An inverted V tail stands on two booms, 588 mm apart. Design its fixed left half, with the join to the boom; 40 a year.

- The boom is a 14 mm carbon tube with a 12 mm bore. It ends 38 mm behind the tail's leading edge, and a fairing 19 mm wide meets the part 40 mm ahead of that edge. The fairing's end face has a slot for a key, 8.3 mm wide and 2.3 mm high, centred 9.9 mm below the boom's axis.
- The half rises inward at 37° and is set 4° nose down. Chord 90 mm, section 14% thick.
- Along the slope from the sharp apex, a cap joins at 41 mm, and the moving surface runs from there to 344 mm. Its hinge line is at 62% of the chord, with 3.5 × 4 mm bushes at 58, 175 and 300 mm.
- A 5 mm carbon spar lies 8.5 mm behind the leading edge.
- The servo sits on a 69.5 × 35.5 mm cover, from 240 to 309.5 mm along and 8.8 to 44.3 mm ahead of the hinge line. Its lead goes into the boom.
- Air load: 10 N.

The 37° corner between tail and boom is where a glued joint would be worst placed. Sintering both in one piece of PA12 removes it, and the angle comes out of the printer instead of a jig.

The boom's end is a socket with a 14.3 mm bore, in which the tube sits for 78 mm. Solid seats hold it at the mouth and under the tail; between them only a 0.8 mm shell remains. A key at the mouth clocks the part to the fairing ahead.

The tail half has 0.8 mm skins and four slotted ribs. The carbon spar runs near the leading edge through 5.3 mm holes in the ribs, ends 3 mm deep in the solid end at the boom, and helps the skins to carry the 10 N.

Three lugs hold the hinge bushes. The servo's opening has a rim for the cover and four screw bosses. From there a 7 mm passage leads the cable into the boom's bore.

The model, in CadQuery:

```python
"""Left tail.

The origin lies where the line of the outer wing panels' straight leading edge meets the aircraft's centre plane:
x runs to the aircraft's left, y aft, z up.
The tail's leading edge is at y = 1080, and the boom's axis at x = 294, z = 24.5. TAIL moves the half there from its own
coordinates: x down the slope from the sharp apex, y aft from the tail's leading edge.
"""

from math import cos, pi, radians, sqrt, tan
import cadquery as cq

SKIN = 0.8  # wing, tail and boom skins
RIB = 0.9
BOND = 0.15  # glue line, a side
GAP = 0.5  # round hatches and covers
FAR = 2000  # beyond the aircraft
CREST = 0.4  # place of the greatest camber
EDGE = 1.2  # trailing edges
LEAD_SOCKET_LONG, LEAD_PLUG_LONG, LEAD_MATE = 14, 10, 5  # how deep they mate
LUG, LUG_RADIUS = 4, 3  # a hinge lug's width and its eye
HINGE_BUSH = 3.5
BOOM_X, BOOM_TOP = 294, 33
BOOM_ROWS = ((450, 26, -6), (1185, 17, 16))  # y, width, underside
BOOM_CORNER = 2.5
BOOM_SEAM = 1040
BOOM_TUBE = (14, 12)  # as large as the slim tail end takes
BOOM_TUBE_END = 1118
BOOM_Z = BOOM_TOP - BOOM_ROWS[-1][1] / 2
BOOM_KEY, BOOM_KEY_Z = (8, 3, 2), 14.6  # clocks each length of fairing to the one ahead
TAIL_THICK, TAIL_CAMBER, TAIL_LIP, TAIL_HINGE = 0.14, -0.02, 0.58, 0.62  # shares of the chord; cambered downward
TAIL_INCIDENCE = 4  # nose down: with its camber it meets the wing's pitching moment
TAIL_CHORD, TAIL_Y, TAIL_SLOPE, APEX_RADIUS = 90, 1080, 37, 55
TAIL_SPAN = BOOM_X / cos(radians(TAIL_SLOPE))  # from the sharp apex to the boom's axis
APEX_END = APEX_RADIUS * tan(radians(TAIL_SLOPE))
RUDDER_END = 344
RUDDER_HINGES = (58, 175, 300)
RUDDER_HORN_X = 250
TAIL_RIBS = (110, 175, 230, 338)
TAIL_SPAR = (5, 3, 8.5)  # outside, bore, behind the leading edge
TAIL_ROOM_END = 352
TAIL_SPAR_X = (APEX_END - 6, TAIL_ROOM_END + 3)
SERVO_LENGTH, SERVO_THICK, SERVO_UP, SERVO_DOWN, SERVO_AXIS, SERVO_ARM = 23.5, 8, 4, 13, 4.5, 13
ARM_LIFT = 4.5
RUDDER_ROD = 34
RUDDER_HORN, COVER_SEAT = 17, -4  # seat: the cover's inner face under the hinge line
SERVO_LEAD = 9  # from the servo to its plug, which lies beside it on the cover
PILOT = 1.7  # thread-forming screws
TAIL_LEAD_Y, TAIL_SLOT = 45, (31, 30, 6)  # behind the tail's leading edge; the ribs' slot: middle, long, high


def slab(x=(-FAR, FAR), y=(-FAR, FAR), z=(-FAR, FAR)):
    return cq.Workplane("XY", origin=(x[0], y[0], z[0])).box(x[1] - x[0], y[1] - y[0], z[1] - z[0], centered=False)


def rod(plane, start, d, length):
    return cq.Workplane(plane, origin=start).circle(d / 2).extrude(length)


def about(middle, size):
    return middle - size / 2, middle + size / 2


def foil_heights(f):
    """Height of the camber line and half thickness at the share f of the chord (NACA four-digit)."""
    camber = TAIL_CAMBER * (1 - ((f - CREST) / (CREST if f < CREST else 1 - CREST)) ** 2)
    half = 5 * TAIL_THICK * (0.2969 * sqrt(f) - 0.126 * f - 0.3516 * f ** 2 + 0.2843 * f ** 3 - 0.1036 * f ** 4)
    return TAIL_CHORD * camber, TAIL_CHORD * half + f * EDGE / 2


def foil_points(inset=0.0, upto=1.0):
    """(y, z) from the underside's end round the nose to the top's end."""
    def point(t):
        f = upto * (1 - cos(pi * t / 2))
        camber, half = foil_heights(f)
        return cq.Vector(f * TAIL_CHORD, camber + half * (1 if t > 0 else -1), 0)

    points = []
    for t in (k / 16 for k in range(-16, 17)):
        way = (point(t + 1e-4) - point(t - 1e-4)).normalized()
        p = point(t) + cq.Vector(way.y, -way.x, 0) * inset
        points.append((p.x, p.y))
    return points


def tail_loft(xs, inset=0.0, upto=1.0):
    points = foil_points(inset, upto)
    return (
        cq.Workplane("YZ", origin=(xs[0], 0, 0))
        .spline(points, parameters=[float(k) for k in range(len(points))])
        .close()
        .extrude(xs[1] - xs[0])
    )


APEX_Z = BOOM_Z + BOOM_X * tan(radians(TAIL_SLOPE))
TAIL = (
    cq.Location((0, TAIL_Y + TAIL_CHORD / 2, APEX_Z), (0, 1, 0), TAIL_SLOPE)
    * cq.Location((0, 0, 0), (1, 0, 0), TAIL_INCIDENCE)
    * cq.Location((0, -TAIL_CHORD / 2, 0))
)


def in_place(body):
    return cq.Workplane(obj=body.val().moved(TAIL))


def tail_point(x, y):
    """On the tail's camber line."""
    return x, y, foil_heights(y / TAIL_CHORD)[0]


def rounded_section(y, half, bottom, top, r):
    """A rectangle across y with rounded corners."""
    k = r * (1 - 0.552)
    return (
        cq.Workplane("XZ", origin=(BOOM_X, y, 0))
        .moveTo(half, top - r)
        .bezier([(half, top - k), (half - k, top), (half - r, top)], includeCurrent=True)
        .lineTo(r - half, top)
        .bezier([(k - half, top), (-half, top - k), (-half, top - r)], includeCurrent=True)
        .lineTo(-half, bottom + r)
        .bezier([(-half, bottom + k), (k - half, bottom), (r - half, bottom)], includeCurrent=True)
        .lineTo(half - r, bottom)
        .bezier([(half - k, bottom), (half, bottom + k), (half, bottom + r)], includeCurrent=True)
        .close()
        .val()
    )


def boom_loft(ys, inset=0.0):
    def section(y):
        (y0, w0, z0), (y1, w1, z1) = BOOM_ROWS
        t = (y - y0) / (y1 - y0)
        return rounded_section(y, (w0 + t * (w1 - w0)) / 2 - inset, z0 + t * (z1 - z0) + inset, BOOM_TOP - inset, BOOM_CORNER - inset)
    return cq.Workplane(obj=cq.Solid.makeLoft([section(y) for y in ys], True))


def hinge_point(x):
    return tail_point(x, TAIL_HINGE * TAIL_CHORD)


def behind(y, past=0.0):
    """All that lies aft of y, as far as the rudder reaches."""
    return slab((APEX_END - 2, RUDDER_END + past), (y, 600), (-100, 100))


def make_half():
    """The tail ahead of its rudder: skins, walls, cove, hinge lugs and servo bay."""
    nose_radius = foil_heights(TAIL_HINGE)[1]
    web = TAIL_HINGE * TAIL_CHORD - nose_radius - 0.7
    inside = tail_loft((APEX_END - 1, TAIL_ROOM_END), SKIN, 0.93)

    # ribs, web and hinge walls
    walls = []
    for x in TAIL_RIBS:
        slot = cq.Workplane("YZ", origin=tail_point(x - 2, TAIL_SLOT[0])).slot2D(*TAIL_SLOT[1:]).extrude(4)
        walls.append(slab(about(x, RIB)).cut(slot))
    walls.append(behind(web - SKIN, RIB))
    for x in RUDDER_HINGES:
        walls.append(slab(about(0, 1.2), (-2.4 * nose_radius, 0)).translate(hinge_point(x)))

    # The servo lies on its cover ahead of the horn; all in the hinge's coordinates there.
    at, seat = hinge_point(RUDDER_HORN_X), COVER_SEAT
    z = seat + SERVO_THICK / 2
    y = -sqrt(RUDDER_ROD ** 2 - (z - SERVO_ARM + RUDDER_HORN) ** 2)
    socket = SERVO_UP + ARM_LIFT + SERVO_DOWN + SERVO_LEAD + LEAD_PLUG_LONG - LEAD_MATE
    xs = (-10, socket + LEAD_SOCKET_LONG + 10)
    ys = (y - SERVO_AXIS - 6, y - SERVO_AXIS + SERVO_LENGTH + 6)
    screws = [(px, py) for px in (xs[0] + 3.5, xs[1] - 3.5) for py in (ys[0] + 5, ys[1] - 5)]
    walls.append(slab((xs[0] - 1.5, xs[1] + 1.5), (ys[0] - 1.5, ys[1] + 1.5), (-50, seat + 1.6)).translate(at))
    walls += [rod("XY", (px, py, seat), 5, 6.5).translate(at) for px, py in screws]
    cuts = [
        slab((xs[0] - GAP, xs[1] + GAP), (ys[0] - GAP, ys[1] + GAP), (-50, seat)).translate(at),
        slab((xs[0] + 7, xs[1] - 7), ys, (seat - 1, seat + 2)).translate(at),
        *(rod("XY", (px, py, seat - 1), PILOT, 7.8).translate(at) for px, py in screws),
    ]

    room = inside
    for wall in walls:
        room = room.cut(wall)

    half = (
        tail_loft((APEX_END, TAIL_SPAN + 10))
        .cut(behind(TAIL_LIP * TAIL_CHORD))
        .cut(inside.intersect(behind(web)))
        .cut(room)
    )
    for cut in cuts:
        half = half.cut(cut)

    # hinge lugs
    lug = (
        rod("YZ", (-LUG / 2, 0, 0), 2 * LUG_RADIUS, LUG)
        .union(slab(about(0, LUG), (-nose_radius - 1.1, 0), about(0, 2 * LUG_RADIUS - 0.2)))
        .cut(rod("YZ", (-LUG, 0, 0), HINGE_BUSH + 2 * BOND, 2 * LUG))
    )
    for x in RUDDER_HINGES:
        half = half.union(lug.translate(hinge_point(x)))

    spar_bore = rod("YZ", tail_point(TAIL_SPAR_X[0] - BOND, TAIL_SPAR[2]), TAIL_SPAR[0] + 2 * BOND, TAIL_SPAR_X[1] - TAIL_SPAR_X[0] + 2 * BOND)
    return half.cut(spar_bore)


def make_left_tail():
    """One half of the inverted V with the boom's end, which is its socket."""
    start, end = BOOM_SEAM, BOOM_ROWS[-1][0]
    boom_room = boom_loft((start + RIB, end - RIB), SKIN)
    for ys in ((start, start + 8), (TAIL_Y + 4, BOOM_TUBE_END + 2)):
        boom_room = boom_room.cut(slab(y=ys))
    lead = rod("YZ", tail_point(TAIL_ROOM_END - 2, TAIL_LEAD_Y - 1), 7, TAIL_SPAN - TAIL_ROOM_END)
    wide, long, high = BOOM_KEY
    return (
        in_place(make_half())
        .intersect(slab((0, BOOM_X - 2)))
        .union(boom_loft((start, end)))
        .cut(boom_room)
        .cut(rod("ZX", (BOOM_X, start - 1, BOOM_Z), BOOM_TUBE[0] + 2 * BOND, BOOM_TUBE_END - start + 1))
        .cut(rod("ZX", (BOOM_X, start, BOOM_Z), BOOM_TUBE[1], TAIL_Y + TAIL_LEAD_Y + 3 - start))
        .cut(in_place(lead))  # for the servo's lead
        .union(slab(about(BOOM_X, wide), (start - long, start + RIB / 2), about(BOOM_KEY_Z, high)))  # reaches forward across the seam
    )


result = make_left_tail()
```
